A 60 g battery, about 60 x 30 mm, is strapped crosswise on a quadcopter's flat plate. It must not slip or rub on screw heads. Design what goes between them.

From the plate's centre:
- screw heads, 3.5 mm across and 1.7 mm high, 18.0 mm out on both axes and 24.7 mm out on the x axis
- four strap slots, 12.5 mm long, whose inner edges are 13.6 mm out on both axes
- an 11.5 mm hole in the middle
- four spare 2.2 mm screw holes in a 16 mm square, which should stay usable

The strap presses the battery down. Packs are changed many times a day, in dry air at 0 to 35 °C. The part must stay on the plate when the battery comes off. Make it cheap enough to replace; 1,000 a year go into new craft.

Grip and softness ask for rubber, here a self-adhesive gel sheet that stays on the plate when the pack is lifted. A steel-rule die cuts outline and hole in one stroke, which keeps the part cheap.

The screw heads set the thickness: 2.5 mm holds the battery 0.8 mm above their 1.7 mm, before the gel settles under the strap.

The pad is 27.2 mm square, so its sides end at the inner edges of the strap slots and inside the ring of screw heads. A 12.5 mm hole clears the plate's 11.5 mm one. From each corner a round-ended notch, 4.2 mm wide, runs in to 9.5 mm from the centre, which leaves the spare screw holes open. The corners beside the notches are rounded, so they don't start to peel.

The model, in build123d:

```python
"""Battery pad."""

import math
from build123d import *

PAD_W, PAD_T, PAD_HOLE_D, PAD_NOTCH_AT, PAD_NOTCH_W, PAD_EAR_R = 27.2, 2.5, 12.5, 11.6, 4.2, 1.3


def cross(radius):
    """Four places on the axes, a quarter turn apart, from +x by way of +y."""
    return [(radius, 0), (0, radius), (-radius, 0), (0, -radius)]


def outline(corners):
    """A face through corners (x, y, radius), each rounded by its own radius."""
    with BuildSketch() as sketch:
        with BuildLine():
            Polyline([c[:2] for c in corners], close=True)
        make_face()
        for x, y, radius in corners:
            if radius:
                fillet(sketch.vertices().sort_by_distance((x, y, 0))[0], radius)
    face = sketch.face()
    return face if face.normal_at().Z > 0 else -face


def pad_outline():
    """A square with a round-ended notch on each diagonal."""
    half, side, end = PAD_W / 2, PAD_NOTCH_W / math.sqrt(2), (PAD_NOTCH_AT - PAD_NOTCH_W / 2) / math.sqrt(2)
    root = PAD_NOTCH_W / 2 - 0.1
    corner = [(half, half - side, PAD_EAR_R), (end + side / 2, end - side / 2, root), (end - side / 2, end + side / 2, root), (half - side, half, PAD_EAR_R)]
    return [(x * c - y * s, x * s + y * c, r) for c, s in cross(1) for x, y, r in corner]


edge = outline(pad_outline())
with BuildPart() as pad:
    with BuildSketch():
        add(edge)
    extrude(amount=PAD_T)
    Hole(PAD_HOLE_D / 2)

result = pad.part
```
